- Upright shaft that takes a servo's torque to two toothed-belt pulleys, which pull one cutting module round its loop.
- Heights from the underside of the loop's base plate: ball bearing, bore 20 mm, at 200 to 212; servo's hollow shaft, bore 20 mm with a 6 mm key, at 752 to 792.
- The pulleys have a 20 mm bore and one M8 set screw each. Six belt levels at a pitch of 30 mm are possible; the screws then sit at 23 to 173 and at 575 to 725.
- One shaft must suit all six levels.
- It passes a 21 mm hole in the base plate.
- Torque: 40 N m continuous, 95 N m peak, reversing.
- Wet sand and washing. 120 a year.

The bores fix the diameter at 20 mm. I grind it to 19.95 so that bearing and pulleys slide along a 792 mm shaft. The bearing's inner ring is then glued in its place, so that it does not creep and the shaft cannot drop. Stainless 304 needs no coating that would spoil that fit.

The keyway is the weakest place. Even a round bar of 16.5 mm, which is all the keyway leaves across, sees 108 MPa in shear at 95 N m; 304 yields in shear at about 118 MPa. That is close, but it holds for the peak.

Instead of a spot for each pulley I mill two long flats, 13 to 183 and 565 to 735 mm up. They cover every screw position, so there is one part number. The flats lie 9 mm from the axis. The bar is faced and chamfered, then milled and ground last, which also takes off the burrs. Whether one screw on a flat holds its half of the peak torque must be tested.

The model, in build123d:

```python
"""Drive shaft. Flats for the pulleys' set screws, and a keyway for the servo."""

from build123d import *

Z = Vector(0, 0, 1)
MODULES = 6
BELT_PITCH = 30
Z_LOOP_BASE = 700
LOOP_PLATE_T = 8
RAIL_T = 20
RAIL_GAP = 328
BAND = MODULES * BELT_PITCH + 4
Z_LOW_BAND = Z_LOOP_BASE + LOOP_PLATE_T
Z_LOW_RAIL = Z_LOW_BAND + BAND + RAIL_T  # top of the lower rail, which holds the bearing
Z_HIGH_RAIL = Z_LOW_RAIL + RAIL_GAP
Z_HIGH_BAND = Z_HIGH_RAIL + RAIL_T
Z_LOOP_TOP = Z_HIGH_BAND + BAND
SHAFT_D = 20
SHAFT_PLAY, SHAFT_FLAT, KEY, KEYWAY, Z_KEY = 0.05, 9, (6, 28), 3.5, Z_LOOP_TOP + 29  # key: width, length


def corners(x0, x1, y0, y1, radius=0):
    return [(x0, y0, radius), (x1, y0, radius), (x1, y1, radius), (x0, y1, radius)]


def outline(points):
    """A face from corners (x, y) or (x, y, radius)."""
    area = sum(p[0] * q[1] - q[0] * p[1] for p, q in zip(points, [*points[1:], points[0]]))
    with BuildSketch() as face:
        Polygon(*[p[:2] for p in (points if area > 0 else points[::-1])], align=None)
        for p in points:
            if len(p) > 2 and p[2]:
                fillet(face.vertices().sort_by_distance(Vector(p[:2]))[0], p[2])
    return face.sketch


def block(x0, x1, y0, y1, z0, z1, radius=0, mode=Mode.ADD):
    """A box, with its upright edges rounded."""
    extrude(Pos(0, 0, z0) * outline(corners(x0, x1, y0, y1, radius)), z1 - z0, dir=Z, mode=mode)


def lathe_shape(profile, mode=Mode.ADD):
    """Revolves corners (radius, z) about z."""
    revolve(Plane.XZ * outline(profile), Axis.Z, mode=mode)


SHAFT_LENGTH = Z_LOOP_TOP + LOOP_PLATE_T + 40 - Z_LOOP_BASE
SHAFT_FLATS = [(z - Z_LOOP_BASE + 5, z - Z_LOOP_BASE + BAND - 9) for z in (Z_LOW_BAND, Z_HIGH_BAND)]


def drive_shaft_section(r):
    lead = r - SHAFT_D / 2 + 1
    return [(0, 0), (r - lead, 0), (r, lead), (r, SHAFT_LENGTH - lead), (r - lead, SHAFT_LENGTH), (0, SHAFT_LENGTH)]


with BuildPart() as shaft:
    lathe_shape(drive_shaft_section((SHAFT_D - SHAFT_PLAY) / 2))
    for low, high in SHAFT_FLATS:
        block(SHAFT_FLAT, SHAFT_D, -SHAFT_D, SHAFT_D, low, high, mode=Mode.SUBTRACT)
    with BuildSketch(Plane.YZ.offset(SHAFT_D / 2 - KEYWAY)):
        with Locations((0, Z_KEY - Z_LOOP_BASE)):
            SlotOverall(KEY[1], KEY[0], rotation=90)
    extrude(amount=KEYWAY, mode=Mode.SUBTRACT)

result = shaft.part
```
